The visible outer side of a toy puppy's left front paw. Datum: seam plane x = 0, outward positive; y runs back; z is height above the floor.

- Matches the inner half's rim: forearm y -13 to 39, z 3 to 20; toes forward to y -22.5 and down to z 2.
- The inner half has a 2 mm peg at (y -13, z 8), 2.5 mm proud of the seam, and 5.8 mm holes at (14.5, 10) and (32.5, 10).
- Behind those holes the body's shoulder lies at x -7. Tapping screws, 2.6 mm, come through it from inside and reach 5.2 mm past its face, the last 2.1 mm of which is their point.
- The inner half rests on the shoulder back to y 38.
- A child may pull outward with 90 N at (-13, 8).
- Keep within 20 mm outward of the seam, and off the floor.
- Indoor use, with drops; no sharp edges.
- 100,000 a year.

The pull is the hard part: it pries the paw about its heel at y 38. If the front screw takes it all, that is 90 x 51/23.5 = 195 N. I therefore give this half the screw bosses. They run 7 mm past the seam, through the other half's holes, and stand on the shoulder, so the screws hold the gripped shell directly. The screw's point holds little, which leaves 3.1 mm of full thread. Over that the shear is 195/(3.14 x 2.6 x 3.1) = 7.7 MPa, still easy for ABS.

Webs 1 mm thick tie each boss to the walls above and below it. The shell is 1.4 mm thick, injection moulded and parted at the seam, with the gate at the hidden end of the forearm. A socket of 2.3 mm takes the inner half's peg and lines up the toes while the seam is solvent-welded. The outer toe is the furthest point, 15 mm from the seam, and all toes have domed ends.

The part in FreeCAD (millimetres):

```python
"""Left paw outer. It is drawn on the seam: X, Y and Z here are the brief's y (back), z (up) and x (outward)."""

import math
import FreeCAD as App
import Part
from FreeCAD import Vector

RIB = 1.2
DRAFT, LEAST_DRAFT = 0.75, 0.55  # degrees; the latter in bores and pockets
PLAY = 0.1  # the peg's socket is three times this wider than the peg
PILOT = 2.05
CLEAR = 2.9
BOSS = 5.4
LEG_RIM = (0, -13, 39, 3, 20, 3.2, 3.5, 0, 0)
TOE_RIM = (0, -22.5, 2, 2, 18.5, 2.2, 3, 0.1, 0)
PAW_OUTER = ([LEG_RIM,  # forearm
              (5, -12.7, 38, 3.2, 19.8, 3.2, 3.5, 0, 0),
              (8, -11, 20, 5, 17.5, 2.5, 2.5, 0, 0),
              (8, -1, 1, 10, 12, 2, 2, 0, 0)],
             [TOE_RIM,  # middle toe
              (7, -22.2, 1.7, 2.2, 18.3, 2.2, 3, 0.1, 0),
              (8.5, -19, -3, 4, 15.5, 2, 2.5, 0, 0),
              (8.5, -12, -10, 8, 10, 2, 2, 0, 0)],
             [(0, -19.5, 8, 3.5, 17.5, 2.2, 3, 0.1, 0),  # outer toe
              (10, -19.3, 5, 3.7, 17.2, 2.2, 3, 0.1, 0),
              (15, -18, -4, 4, 12, 2, 2.5, 0, 0),
              (15, -12, -10, 6.5, 8.5, 2, 2, 0, 0)])
PAW_SEAM_X = 43
PAW_WALL, PAW_WEB = 1.4, 1
PAW_SCREWS = [(14.5, 10), (32.5, 10)]  # y, z
PAW_PEG, PAW_PEG_D = (-13, 8), 2  # y, z
SHOULDER_X = 36


def tan(degrees):
    return math.tan(math.radians(degrees))


def blend(rows, t):
    """The row at t (0 to 1) on the cubic B-spline that the rows steer."""
    near = rows
    while len(near) > 1:
        near = [[a + (b - a) * t for a, b in zip(p, q)] for p, q in zip(near, near[1:])]
    return near[0]


def spot(row, angle):
    """The point of a row's outline at that angle."""
    level, u0, u1, v0, v1, above, below, taper, lean = row
    full = above if math.sin(angle) > 0 else below
    reach = (abs(math.cos(angle)) ** full + abs(math.sin(angle)) ** full) ** (-1 / full)
    u, v = reach * math.cos(angle), reach * math.sin(angle)
    return Vector((u0 + u1) / 2 + (u1 - u0) / 2 * (u * (1 - taper * v) + lean * v), (v0 + v1) / 2 + (v1 - v0) / 2 * v, level)


def loop(points):
    curve = Part.BSplineCurve()
    curve.interpolate(Points=points, PeriodicFlag=True, Parameters=[float(k) for k in range(len(points) + 1)])
    return Part.Wire([curve.toShape()])


ROUND = [2 * math.pi * k / 32 for k in range(32)]
STEP = 0.002


def outline(row, inset, angles):
    """A row's outline, moved in by inset."""
    inward = [Vector(0, 0, 1).cross(spot(row, a + STEP) - spot(row, a - STEP)).normalize() for a in angles]
    return loop([spot(row, a) + way * inset for a, way in zip(angles, inward)])


def section(rows, t, inset, angles):
    """The skin's section at t, moved in square to the skin; both ends stay flat."""
    if t == 0:
        return outline(rows[0], inset, angles)
    row, before, after = (blend(rows, min(t + d, 1)) for d in (0, -STEP, STEP))
    inward = [(spot(after, a) - spot(before, a)).cross(spot(row, a + STEP) - spot(row, a - STEP)).normalize() for a in angles]
    points = [spot(row, a) + way * inset for a, way in zip(angles, inward)]
    return loop([Vector(p.x, p.y, row[0] - inset if t == 1 else max(p.z, row[0] / 2)) for p in points])


def skin(rows, inset=0.0):
    """The solid inside a skin, or inside its wall if that is the inset. It stands on the XY plane."""
    # each outline starts on the side that the other skins cover
    angles = ROUND[16:] + ROUND[:16] if rows[0] == LEG_RIM else ROUND
    steps = 4 * (len(rows) - 1)
    return Part.makeLoft([section(rows, k / steps, inset, angles) for k in range(steps + 1)], True, False, False, 8)


def pin(at, d, start, end, draft=DRAFT):
    """A round boss or hole along Z: d across at start, narrowing by draft toward end."""
    radii = [d / 2, d / 2 - abs(end - start) * tan(draft)][::1 if end > start else -1]
    base = Vector(at[0], at[1], min(start, end))
    cone = Part.makeCone(radii[0], radii[1], abs(end - start), base)
    cone.rotate(base, Vector(0, 0, 1), 90)  # its straight edge lies in line with the webs
    return cone


def tube(at, d, bore, start, end):
    """A hollow boss along Z: d and bore at its mouth on start, thickening toward its root on end."""
    return pin(at, d, start, end, -DRAFT).cut(pin(at, bore, start, end))


def block(xs, ys, start, end, draft=DRAFT):
    """A rib or pocket along Z: xs and ys at start, narrowing by draft toward end."""
    (x0, x1), (y0, y1), less = sorted(xs), sorted(ys), abs(end - start) * tan(draft)
    rims = []
    for d, z in ((0, start), (less, end)):
        corners = [Vector(x0 + d, y0 + d, z), Vector(x1 - d, y0 + d, z), Vector(x1 - d, y1 - d, z), Vector(x0 + d, y1 - d, z)]
        rims.append(Part.makePolygon(corners + corners[:1]))
    return Part.makeLoft(rims, True, True)


def about(middle, size):
    return middle - size / 2, middle + size / 2


def paw_form(inset):
    """Forearm and toes of one half as a solid, on the seam's plane."""
    form = skin(PAW_OUTER[0], inset)
    for rows in PAW_OUTER[1:]:
        form = form.fuse(skin(rows, inset)).removeSplitter()
    return form


seat = SHOULDER_X - PAW_SEAM_X

hollow = paw_form(PAW_WALL)
hollow = hollow.cut(tube(PAW_PEG, PAW_PEG_D + 2 * RIB, PAW_PEG_D + 3 * PLAY, 0, 16))
for x, y in PAW_SCREWS:
    hollow = hollow.cut(tube((x, y), BOSS + 0.2, PILOT - 0.1, 0, 10) if False else tube((x, y), BOSS + 0.4, PILOT - 0.1, 0, 10))
    for way in (-1, 1):  # webs tie each boss to the walls
        hollow = hollow.cut(block(about(x, PAW_WEB), (y + way * CLEAR / 2, y + way * 12), 0, 10, -LEAST_DRAFT))

half = paw_form(0).cut(hollow)
# the bosses reach through the inner half and stand on the shoulder
for screw in PAW_SCREWS:
    half = half.fuse(pin(screw, BOSS + 0.2, 0, seat)).removeSplitter()
for screw in PAW_SCREWS:
    half = half.cut(pin(screw, PILOT - 0.1, 0, seat, -LEAST_DRAFT))

result = half
Part.show(result)
```
